- A flat cable ribbon winds like a clock spring round a robot forearm's stem. This part closes the winding's front, and keeps cables away from a hard stop ahead of it. It turns with the stem.
- Datum: rear face of the forearm's neck; distances run backward.
- Stem: 34 mm across. The ribbon's edge comes to 13.5 mm.
- Neck: a ring groove, 35 to 59 mm in diameter and 15 deep, with three M3 threads in its floor at radius 24.5, at 100°, 180° and 260°.
- Stop: a pin at radius 37 reaches back 8.5 mm. A fixed 6 mm screw, centred at 6 mm, reaches in to radius 32.5.
- Eight cables, up to 4 mm thick, leave the winding and run forward along the stem between about −60° and +42°.
- The surrounding opening is 81.6 mm across.
- Only light rubbing. 300 a year.

The shape is a thin disc with a skirt and three long posts, too awkward to mill and too few for a mould. I print it in PA12 powder, which is also kind to cables that rub on it.

The disc is 80 mm across and 2 mm thick, from 10 to 12 mm behind the neck. That leaves 1.5 mm to the ribbon on one side and 1 mm to the stop screw on the other. A skirt of 58.6 mm reaches 3 mm into the neck's groove and centres the part. It passes the stop screw's tip with 3 mm to spare, so no cable can stray out to the stop.

A curved opening beside the stem lets the cables through. Three 9 mm posts run 27 mm to the groove's floor. The screws' heads go down inside them and clamp only the last 4 mm, so ordinary M3 × 10 screws do, and nothing stands out toward the ribbon.

The model, in build123d:

```python
"""J4 cable cheek. The spiral's front cheek. It turns with the stem, and with its skirt keeps every cable from the stop's pin and screw.

z runs forward, and the neck's rear face is at z = 81.5; angles run anticlockwise as seen from the front."""

import math
from collections import namedtuple
from build123d import *

PX, NX, PY, NY, PZ, NZ = (1, 0, 0), (-1, 0, 0), (0, 1, 0), (0, -1, 0), (0, 0, 1), (0, 0, -1)
ORIGIN = (0, 0, 0)
LEAD_IN = 0.5  # chamfer on bores, spigots and shaft ends
PITCH = {3: 0.5, 4: 0.7, 5: 0.8, 6: 1, 8: 1, 19: 1}
CLEAR = {3: 3.4, 4: 4.5, 5: 5.5, 6: 6.6}
HEAD = {3: 5.5, 4: 7, 5: 8.5, 6: 10}
DRILL_POINT = 140
SPIGOT_H = 3
STEM_D = 34
NECK_FROM = 81.5
NECK_GROOVE = 47
NECK_GROOVE_W = 12
NECK_GROOVE_DEPTH = 15
RIBBON_T = 4
CHEEK_D, CHEEK_FROM, CHEEK_T, CHEEK_PLAY, CHEEK_RELIEF, CHEEK_POST, CHEEK_POST_ANGLES = 80, 69.5, 2, 0.4, (-14, 120), (9, 4), (100, 180, 260)  # shuts the spiral off from the stop


def plane(at, way):
    """The plane through a point that faces one of the six ways; on upright planes its y is up."""
    return Plane(at, x_dir={PX: PY, NX: NY, PY: NX}.get(tuple(way), PX), z_dir=way)


def polar(r, angle):
    return r * math.cos(math.radians(angle)), r * math.sin(math.radians(angle))


def spots(at, way, points):
    return [plane(at, way).from_local_coords(p) for p in points]


def up(z):
    return 0, 0, z


def rounded(w, h, r=0, centre=(0, 0)):
    with BuildSketch() as sketch, Locations(centre):
        if 2 * r >= min(w, h):
            Circle(w / 2) if w == h else SlotOverall(max(w, h), min(w, h), rotation=90 * (h > w))
        else:
            RectangleRounded(w, h, r) if r else Rectangle(w, h)
    return sketch.sketch


def disc(d, centre=(0, 0)):
    return rounded(d, d, d / 2, centre)


def polygon(points):
    """A face through (x, y) or (x, y, corner radius) points."""
    turning = sum(a[0] * b[1] - b[0] * a[1] for a, b in zip(points, [*points[1:], points[0]]))
    with BuildSketch() as sketch:
        Polygon(*[p[:2] for p in (points if turning > 0 else points[::-1])], align=None)
        for x, y, r in (p for p in points if len(p) > 2):
            fillet(sketch.vertices().sort_by_distance((x, y, 0))[0], r)
    return sketch.sketch


def arc_slot(r, width, middle, span):
    """A curved slot with round ends, whose centres are "span" degrees apart."""
    with BuildSketch() as sketch:
        SlotArc(CenterArc((0, 0), r, middle - span / 2, span, mode=Mode.PRIVATE), width)
    return sketch.sketch


def pull(sketch, on, length, taper=0, both=False, mode=Mode.ADD):
    """Extrudes a sketch from a plane into the part that is being built; a taper narrows it away from the plane."""
    with BuildPart() as body:
        extrude(sketch, amount=abs(length), taper=taper)
        if both or length < 0:
            mirror(about=Plane.XY, mode=Mode.ADD if both else Mode.REPLACE)
    add(on.location * body.part, mode=mode)


def broken(section, size=LEAD_IN):
    """A turned section (r, z), listed anticlockwise, with its outside corners chamfered."""
    points = []
    for before, here, after in zip([section[-1], *section], section, [*section[1:], section[0]]):
        a, b = Vector(before) - Vector(here), Vector(after) - Vector(here)
        if here[0] and b.cross(a).Z > 0 and abs(a.dot(b)) < 1e-6 and min(a.length, b.length) > 2.2 * size:
            points += [tuple(Vector(here) + side.normalized() * size)[:2] for side in (a, b)]
        else:
            points.append(here)
    return points


def stepped(outside, inside=()):
    """The section of a turned piece from its steps (diameter, from z, to z), each list rising in z."""
    bore = [(d / 2, z) for d, low, high in reversed(inside or [(0, outside[0][1], outside[-1][2])]) for z in (high, low)]
    return broken([(d / 2, z) for d, low, high in outside for z in (low, high)] + bore)


def turn(section, at=ORIGIN, way=PZ, mode=Mode.ADD):
    """Revolves a section (r, z) about the axis through a point."""
    with BuildPart() as body:
        revolve(Plane.XZ * polygon(section), Axis.Z)
    add(plane(at, way).location * body.part, mode=mode)


Holes = namedtuple("Holes", "note points way d depth kind through seat over", defaults=("drill", True, None, 0))
Bore = namedtuple("Bore", "note at way d depth fit lead over", defaults=(False, LEAD_IN, 0))
Pocket = namedtuple("Pocket", "note at way outline depth over", defaults=(0,))


def clearance(note, points, way, screw, depth, sunk=0, over=0):
    return Holes(note, points, way, CLEAR[screw], depth, seat=(HEAD[screw] + 1, sunk) if sunk or over else None, over=over)


def pilot_hole(holes):
    """Diameter and full depth of the drilled hole."""
    if holes.kind == "tap":
        return holes.d - PITCH[holes.d], holes.depth + 2.5 * PITCH[holes.d] * (not holes.through)
    if holes.kind == "ream":
        return round(holes.d - 0.2, 1), holes.depth + (not holes.through)
    return holes.d, holes.depth


def machine(features):
    """Cuts holes, bores and pockets into the part that is being built."""
    for f in features:
        if isinstance(f, Pocket):
            pull(f.outline, plane(f.at, f.way).offset(f.over), -f.depth - f.over, mode=Mode.SUBTRACT)
        elif isinstance(f, Bore):
            r = f.d / 2
            mouth = [(r, -f.lead), (r + f.lead, 0), (r + f.lead, 0.01)] if f.lead else [(r, f.over)]
            turn([(0, -f.depth), (r, -f.depth), *mouth, (0, mouth[-1][1])], f.at, f.way, Mode.SUBTRACT)
        else:
            drill, deep = pilot_hole(f)
            r, top = f.d / 2, f.over + 0.01
            tip = [(0, -deep - 1), (r, -deep - 1)] if f.through else [(0, -deep - drill / 2 / math.tan(math.radians(DRILL_POINT / 2))), (drill / 2, -deep)]
            step = [(drill / 2, -f.depth), (r, -f.depth)] if drill < f.d and not f.through else []
            mouth = [(r, -f.seat[1]), (f.seat[0] / 2, -f.seat[1]), (f.seat[0] / 2, top)] if f.seat else [(r, top)]
            with BuildPart(mode=Mode.PRIVATE) as tool:
                turn([*tip, *step, *mouth, (0, top)])
            add([plane(p, f.way).location * tool.part for p in f.points], mode=Mode.SUBTRACT)


GROOVE_FLOOR = NECK_FROM + NECK_GROOVE_DEPTH
CHEEK_SCREWS = [polar(NECK_GROOVE / 2 + 1, angle) for angle in CHEEK_POST_ANGLES]
CHEEK_WORK = [clearance("cheek screws", spots(up(CHEEK_FROM), PZ, CHEEK_SCREWS), NZ, 3, GROOVE_FLOOR - CHEEK_FROM, sunk=GROOVE_FLOOR - CHEEK_FROM - CHEEK_POST[1])]

pilot, wall = NECK_GROOVE + NECK_GROOVE_W - CHEEK_PLAY, Plane.XY.offset(CHEEK_FROM)
with BuildPart() as cheek:
    turn(stepped([(CHEEK_D, CHEEK_FROM, CHEEK_FROM + CHEEK_T), (pilot, CHEEK_FROM + CHEEK_T, NECK_FROM + SPIGOT_H)],
                 [(STEM_D + CHEEK_PLAY, CHEEK_FROM, CHEEK_FROM + CHEEK_T), (pilot - 2 * CHEEK_T, CHEEK_FROM + CHEEK_T, NECK_FROM + SPIGOT_H)]))
    pull(arc_slot((STEM_D + RIBBON_T) / 2, 2 * RIBBON_T, *CHEEK_RELIEF), wall, CHEEK_T, mode=Mode.SUBTRACT)  # the ribbon's way along the stem
    for screw in CHEEK_SCREWS:
        pull(disc(CHEEK_POST[0], screw), wall, GROOVE_FLOOR - CHEEK_FROM)
    machine(CHEEK_WORK)

result = cheek.part
```
